An installer lays eight wires in this piece and trims them; two closing doors then push it, and the wires, onto slotted blades. Datum: middle of the jack's front face, x across, y back, z up, mm. Positions are those with the doors shut.

- Wires: 0.95 to 1.4 over the insulation, arriving from behind out of a cable of 6 to 8. They must stay put until driven home.
- Blades: 0.4 thick, at x ±4.3, z ±1.8 and ±4.4, tips at y 22.4; wires to rest at y 20.6, across the blades.
- Block: well 12.1 x 11.5, rim y 22.9, floor y 15.3 to 16.7 with a slot 1.35 wide at x 0; keyway x 2.65 to 4.1 on top.
- Circuit board, ahead of the block's floor: back at y 12.3, with soldered contact tails out to y 12.9, some right ahead of the slot. Nothing may touch them, even with the cap pressed against the block's rim.
- Doors: hinged at y 14.4, z ±8.4. Their shoulders, outside x 5.5, end flat at y 24.8. Together they push with up to 200 N over the last 2.2.
- Wire ends must not touch the metal around the block.
- 500,000 a year.

Each wire clicks through a neck of 0.9 into a round seat of 1.4, which holds it for trimming and later pushes it onto the blade. The seats lie on both sides of a 0.8 groove for the blade, so the wire is supported right beside the cut. Nylon, PA6 V0, fills these small teeth and slides well on the doors. The cap is injection moulded, with pins on two slides for the seats.

The door shoulders swing as they push, so the top and bottom edges of the 1.6 back plate are curved to R3. The load then rolls and slides on a broad face.

A fin 1.15 thick runs forward to y 13.4, through the block's floor. It parts the pairs and stops the cap from cocking when one door leads. A key on one side sets which way up it goes.

The pairs enter through a 7.0 hole, inside a ring round the jacket's end. The banks stop at x ±5.6, which leaves about 0.5 for the cut ends inside the block's wall.

CAD program (CadQuery, mm):

```python
"""Wire cap."""

from math import radians, sqrt, tan
import cadquery as cq

DRAFT = 0.5
LEAN = tan(radians(DRAFT))
GAP, PLAY = 0.1, 0.2                          # seams and clearances a side; spare way at catches and seats
SIDES = (-1, 1)
BAY_W = 14.6
BAY_H = 14.0
CORE_W, CORE_H = BAY_W - 2 * GAP, BAY_H - 2 * GAP
BOARD_Y = 10.7
BOARD_T = 1.6
BOARD_BACK = BOARD_Y + BOARD_T
WALL = 1.15
IDC_L = 10.1
IDC_WIRE = 8.4
IDC_X, IDC_Z = 4.3, (4.4, 1.8, -1.8, -4.4)    # a pair in each corner
LEAD_IN = 0.45
KEY_X = (2.85, 3.9)
CAP_SPARE = 0.3
CAP_FRONT, CAP_BACK, CAP_T, CAP_R, PAD_R, PAD_Z, FIN_Y = 18.7, 24.8, 1.6, 0.5, 3.0, 5.5, 13.4
CAP_HOLE, CAP_RING, CAP_ROOM, STUB_X = 3.5, (4.35, 5.35, 0.8), 5.7, 5.6
WIRE_SEAT, WIRE_NECK, WIRE_MOUTH, BLADE_GROOVE = 1.4, 0.9, 1.6, 0.8   # for insulation of 0.95 to 1.4
WIRE_Y, BLADE_END = BOARD_BACK + IDC_WIRE - GAP, BOARD_BACK + IDC_L + CAP_SPARE + PLAY


def forward(y):
    return cq.Workplane("XZ", origin=(0, y, 0))


def rearward(y):
    return cq.Workplane(cq.Plane(origin=(0, y, 0), xDir=(-1, 0, 0), normal=(0, 1, 0)))


width, height, plate = CORE_W - 2 * WALL - GAP, CORE_H - 2 * WALL - GAP, CAP_BACK - CAP_T
cap = forward(CAP_BACK).rect(CORE_W, CORE_H).extrude(CAP_T).edges("|Y").fillet(CAP_R)

# broad curves for the doors' shoulders to slide on
pad_y = CAP_BACK - PAD_R
for s in SIDES:
    shoulder = (
        cq.Workplane("YZ")
        .moveTo(CAP_BACK, s * PAD_Z)
        .threePointArc(
            (pad_y + PAD_R / sqrt(2), s * (PAD_Z + PAD_R / sqrt(2))),
            (pad_y, s * (PAD_Z + PAD_R)),
        )
        .lineTo(pad_y, s * CORE_H)
        .lineTo(CAP_BACK, s * CORE_H)
        .close()
        .extrude(CORE_W, both=True)
    )
    cap = cap.cut(shoulder)

# two banks with room for the pairs between, set back for the wires' cut ends, and a key
depth = plate - CAP_FRONT
bank = (
    forward(plate)
    .moveTo((CAP_ROOM / 2 + STUB_X) / 2, 0)
    .rect(STUB_X - CAP_ROOM / 2, height)
    .extrude(depth, taper=DRAFT)
)
stub_z = IDC_Z[0] + WIRE_NECK / 2
stub = (
    forward(plate)
    .moveTo(STUB_X - 1, stub_z)
    .lineTo(width / 2, stub_z)
    .lineTo(width / 2, height / 2 - CAP_R)
    .tangentArcPoint((-CAP_R, CAP_R))
    .lineTo(STUB_X - 1, height / 2)
    .close()
    .extrude(depth, taper=DRAFT)
)
bank = bank.union(stub).union(stub.mirror("XY"))
key = (
    forward(plate)
    .moveTo(sum(KEY_X) / 2, CORE_H / 4)
    .rect(KEY_X[1] - KEY_X[0], CORE_H / 2)
    .extrude(depth, taper=DRAFT)
)
cap = cap.union(bank.union(key)).union(bank.mirror("YZ"))

# ring round the end of the jacket
cap = cap.union(rearward(CAP_BACK).circle(CAP_RING[1]).circle(CAP_RING[0]).extrude(CAP_RING[2]))

# cable hole
cap = cap.cut(forward(CAP_BACK).circle(CAP_HOLE).extrude(CAP_T))

# grooves for the blades
cap = cap.cut(
    rearward(CAP_FRONT)
    .pushPoints([(s * IDC_X, 0) for s in SIDES])
    .rect(BLADE_GROOVE, CORE_H)
    .extrude(BLADE_END - CAP_FRONT, taper=DRAFT)
)

# a wire clicks through the neck into its seat, which drives it home
neck = -WIRE_SEAT / 2 - GAP
edge = [(CAP_FRONT - WIRE_Y, WIRE_MOUTH / 2), (neck, WIRE_NECK / 2), (0, WIRE_NECK / 2)]
seat = (
    cq.Workplane("YZ", origin=(0, WIRE_Y, 0))
    .polyline([(y, -z) for y, z in edge] + edge[::-1])
    .close()
    .extrude(CORE_W, both=True)
    .union(
        cq.Workplane("YZ", origin=(0, WIRE_Y, 0))
        .circle(WIRE_SEAT / 2)
        .extrude(CORE_W, both=True)
    )
)
for z in IDC_Z:
    cap = cap.cut(seat.translate((0, 0, z)))

# the fin parts the pairs, and keeps the cap from cocking in the block
fin = (
    forward(CAP_BACK)
    .rect(WALL, height + 2 * CAP_T * LEAN)
    .extrude(CAP_BACK - FIN_Y, taper=DRAFT)
    .faces("<Y")
    .edges(">Z or <Z")
    .chamfer(2 * LEAD_IN)
)
cap = cap.union(fin)

result = cap
```
